Each front wheel of a light cart turns on two 6202 bearings (15 × 35 × 11 mm) on a fixed 15 mm spindle. Something must hold their inner rings apart when the axle nut is tightened.
- The outer rings seat against shoulders in the wheel, 15 mm apart.
- The wheel's bore between the bearings is 30 mm, and it turns.
- The inner rings are about 21 mm in diameter at their faces.
- The M12 axle nut pulls with about 12 kN.
- The bearings are sealed, but damp can reach the space between them.
- Two per cart, 800 a year.

The nut's force should run through the inner rings and this piece, never through the balls. That makes its length the one size that matters: 15 mm, the same as the distance between the wheel's shoulders. A short one would let the nut press the inner rings together and load the balls sideways.

Steel tube of 20 × 2 mm needs only its two ends faced. Its 16 mm bore slides freely over the 15 mm spindle. The 20 mm outside stays within the inner rings' faces and 5 mm clear of the turning wheel all round.

The ring's area is π/4 × (20² − 16²) = 113 mm², so 12 kN presses it with 106 MPa. Mild steel S235 carries that, and zinc keeps the damp off.

The part in CadQuery (millimetres):

```python
"""Hub spacer."""

import cadquery as cq

HUB_IN = -25
HUB_FACE = 12
BEARINGS = {6001: (12, 28, 8), 6004: (20, 42, 12), 6005: (25, 47, 12), 6006: (30, 55, 13), 6201: (12, 32, 10), 6202: (15, 35, 11)}

outside = 20
bore = 16
length = HUB_FACE - HUB_IN - 2 * BEARINGS[6202][2]

result = cq.Workplane("XY").circle(outside / 2).circle(bore / 2).extrude(length)
```
